This block carries one finger of a prosthetic hand and houses its worm drive. Four per hand, 20 a year.

Datum: knuckle pin axis, mid-width; x toward the worm, z along it, motor below.
- Finger: cheeks 12.4 apart, swinging on a 3 mm pin, clear to radius 11.8. Fully open, it stops flat on the block's top at z 10.5.
- Wheel: 18.6 across, y −2.9 to 4.1; a sector with 116° of teeth on a core of 2.6 radius, swinging 46° to each side of the worm. Its hub runs in a ring 19.2 × 1.8, flush at the +y side; a 6 × 3 bush carries the pin at −y.
- Worm: x 12.4, 9.4 across. Bushes: 10 × 4 from z −15, 6 × 3 from z 4.35.
- Motor bracket: face at z −15, M2 screws at x 4.4 and 20.4, which enter the block by 5.5.
- Link: 4.1 thick, central, on a 2.5 mm pin 8.1 from the datum at 212°; pushes with 250 N.
- Hand cover: opening 12.6 wide, to 18.7 behind the pin, its back corners cut by 3.3, leaning 22° to the worm.
- A 1.5 mm key must reach the worm's top.

Knuckle torque: 4 N m. Keep the grease in. Dry, indoors.

Worm and wheel work only if their seats keep the 12.4 mm distance, so the block is milled from solid PA6. From dry to room air nylon swells by about 0.6 %, or 0.07 mm on that distance; this widens the play between the teeth from 0.09 to 0.16 mm, and they still turn. But a 6 mm bore widens by 0.04 mm, and a bush pressed in by 0.03 mm comes loose, so the blanks are conditioned to room air before they are milled. Nylon is tough enough for pressed bushes and for threads: 4 N m on the wheel's 8.4 mm pitch radius thrusts the worm with 480 N toward the bracket, whose M2 screws then pull on the block.

The block is 12 mm wide and leaves 0.2 mm to each cheek. Round the pin it is a lug of 11.3 mm radius. The wheel turns in an 18.9 mm cup, which hub and ring close. The bracket's screw hole at x 4.4 breaks 0.9 mm into this cup; its screw plugs it, but a screw 2 mm longer would jam the wheel.

A 4.4 mm slot takes the link. A wall of 0.9 mm parts it from the cup, so grease stays off the gripping side. The link's pin bears on both lugs; the shorter seat sees about 30 MPa and is the weak spot under a hard knock.

The back face leans 22° to follow the cover, with chamfered edges. A 2.2 mm hole admits the key.

CAD program (FreeCAD, mm):

```python
"""Gear block."""

from math import atan2, cos, degrees, radians, sin, sqrt

import FreeCAD as App
import Part
from FreeCAD import Vector

PRESS = 0.03
LEAD_IN = 0.3
LINK_PIN_D = 2.5
MODULE = 0.7
WHEEL_TEETH = 24
WORM_PITCH_D = 8
WORM_X = (MODULE * WHEEL_TEETH + WORM_PITCH_D) / 2
WORM_ROOM = 9.7
RELEASE_HOLE = 2.2
SMALL_BUSH = (3, 6, 3)
WORM_BUSH = (6, 10, 4)
TOP_BUSH_Z, BLOCK_BASE, BLOCK_TOP = 4.35, -15, 10.5
CUTTER_R = 1.6
BLOCK_W, CUP_D, CUP_FLOOR, CUP_FLAT, RING_D, RING_T = 12, 18.9, -3, -3.1, 19.2, 1.8
MOUNT_SCREW = 8
MOUNT_END = 10.2
LUG_R = 11.3
LUG_FILLET = 3.2
DRIVE_TILT = 22  # the worm leans toward the back of the hand
BLOCK_BACK, BLOCK_CHAMFER = 18.4, 3.3
BLOCK_CROWN = 5.5
BLOCK_SCREW_DEPTH = 7.5
ANCHOR_R = 8.1
ANCHOR_ANGLE = 212
LINK_WAY_W, LINK_WAY_X = 4.4, -4  # the lug's slot for the link, and its floor
UP = Vector(0, 0, 1)
ACROSS = Vector(0, 1, 0)


def polar(r, angle):
    return r * cos(radians(angle)), r * sin(radians(angle))


def arc(centre, r, start, end):
    """Arc in x and z, between two angles in degrees."""
    points = []
    for angle in (start, (start + end) / 2, end):
        x, z = polar(r, angle)
        points.append(centre + Vector(x, 0, z))
    return Part.Arc(*points).toShape()


def hole(at, along, d, depth):
    return Part.makeCylinder(d / 2, depth, at, along)


def sink(at, along, d, depth):
    return Part.makeCone(d / 2, d / 2 - depth, depth, at, along)


def seat(at, along, d, depth):
    """A hole with a lead-in."""
    return [hole(at, along, d, depth), sink(at, along, d + 2 * LEAD_IN, 2 * LEAD_IN)]


def worm_seats():
    base = Vector(WORM_X, 0, BLOCK_BASE)
    return seat(base, UP, WORM_BUSH[1], WORM_BUSH[2] + 0.5) + [
        hole(base, UP, WORM_ROOM, TOP_BUSH_Z - BLOCK_BASE),
        hole(base, UP, SMALL_BUSH[1] - PRESS, TOP_BUSH_Z + SMALL_BUSH[2] - BLOCK_BASE),
    ]


def cup_face():
    """The wheel's teeth swing in this; the wall at its flat side shuts them off from the gripping side."""
    y = CUP_FLOOR
    x = CUP_FLAT + CUTTER_R
    z = sqrt((CUP_D / 2 - CUTTER_R) ** 2 - x ** 2)
    angle = degrees(atan2(z, x))
    return Part.Face(Part.Wire([
        arc(Vector(0, y, 0), CUP_D / 2, -angle, angle),
        arc(Vector(x, y, z), CUTTER_R, angle, 180),
        Part.LineSegment(Vector(CUP_FLAT, y, z), Vector(CUP_FLAT, y, -z)).toShape(),
        arc(Vector(x, y, -z), CUTTER_R, 180, 360 - angle),
    ]))


def drive_seats():
    """Cup for the wheel and bores for the worm; the wheel's hub and ring close the cup."""
    cup = cup_face().extrude(ACROSS * BLOCK_W)
    ring = seat(Vector(0, BLOCK_W / 2, 0), Vector(0, -1, 0), RING_D, RING_T)
    bush = seat(Vector(0, -BLOCK_W / 2, 0), ACROSS, SMALL_BUSH[1] - PRESS, BLOCK_W)
    return [cup] + ring + bush + worm_seats()


def block_face():
    y = -BLOCK_W / 2
    near, far = WORM_X - MOUNT_END, WORM_X + MOUNT_END
    tilt_cos, tilt_sin = cos(radians(DRIVE_TILT)), sin(radians(DRIVE_TILT))
    corner = (BLOCK_BACK - far * tilt_cos) / tilt_sin

    # centre of the rounded crown
    crown_z = BLOCK_TOP - BLOCK_CROWN
    crown_x = (BLOCK_BACK - BLOCK_CROWN - crown_z * tilt_sin) / tilt_cos

    # centres of the fillets between the lug and the block
    reach = LUG_R + LUG_FILLET
    top_z = BLOCK_TOP + LUG_FILLET
    top_x = sqrt(reach ** 2 - top_z ** 2)
    top_angle = degrees(atan2(top_z, top_x))
    low_x = near - LUG_FILLET
    low_z = -sqrt(reach ** 2 - low_x ** 2)
    low_angle = degrees(atan2(low_z, low_x)) + 360

    sides = Part.makePolygon([
        Vector(near, y, low_z),
        Vector(near, y, BLOCK_BASE),
        Vector(far, y, BLOCK_BASE),
        Vector(far, y, corner),
        Vector(crown_x + BLOCK_CROWN * tilt_cos, y, crown_z + BLOCK_CROWN * tilt_sin),
    ])
    return Part.Face(Part.Wire(sides.Edges + [
        arc(Vector(crown_x, y, crown_z), BLOCK_CROWN, DRIVE_TILT, 90),
        Part.LineSegment(Vector(crown_x, y, BLOCK_TOP), Vector(top_x, y, BLOCK_TOP)).toShape(),
        arc(Vector(top_x, y, top_z), LUG_FILLET, 270, top_angle + 180),
        arc(Vector(0, y, 0), LUG_R, top_angle, low_angle),
        arc(Vector(low_x, y, low_z), LUG_FILLET, low_angle - 180, 0),
    ]))


block = block_face().extrude(ACROSS * BLOCK_W)

cutters = []
for s in (-1, 1):  # the back edges are chamfered to clear the shell
    corner = Part.makePolygon([
        Vector(BLOCK_BACK - BLOCK_CHAMFER - 1, s * (BLOCK_W / 2 + 1), -30),
        Vector(BLOCK_BACK + 1, s * (BLOCK_W / 2 + 1), -30),
        Vector(BLOCK_BACK + 1, s * (BLOCK_W / 2 - BLOCK_CHAMFER - 1), -30),
        Vector(BLOCK_BACK - BLOCK_CHAMFER - 1, s * (BLOCK_W / 2 + 1), -30),
    ])
    wedge = Part.Face(corner).extrude(Vector(0, 0, 60))
    wedge.rotate(Vector(0, 0, 0), ACROSS, -DRIVE_TILT)
    cutters.append(wedge)

cutters += drive_seats()
cutters.append(hole(Vector(WORM_X, 0, 0), UP, RELEASE_HOLE, BLOCK_TOP + 1))
cutters.append(Part.makeBox(
    LINK_WAY_X + LUG_R + 1, LINK_WAY_W, 2 * (LUG_R + 1),
    Vector(-LUG_R - 1, -LINK_WAY_W / 2, -LUG_R - 1),
))
x, z = polar(ANCHOR_R, ANCHOR_ANGLE)
cutters += seat(Vector(x, -BLOCK_W / 2, z), ACROSS, LINK_PIN_D - PRESS, BLOCK_W)
for s in (-1, 1):
    cutters.append(hole(Vector(WORM_X + s * MOUNT_SCREW, 0, BLOCK_BASE), UP, 2, BLOCK_SCREW_DEPTH))

for cutter in cutters:
    block = block.cut(cutter)

result = block.removeSplitter()
Part.show(result)
```
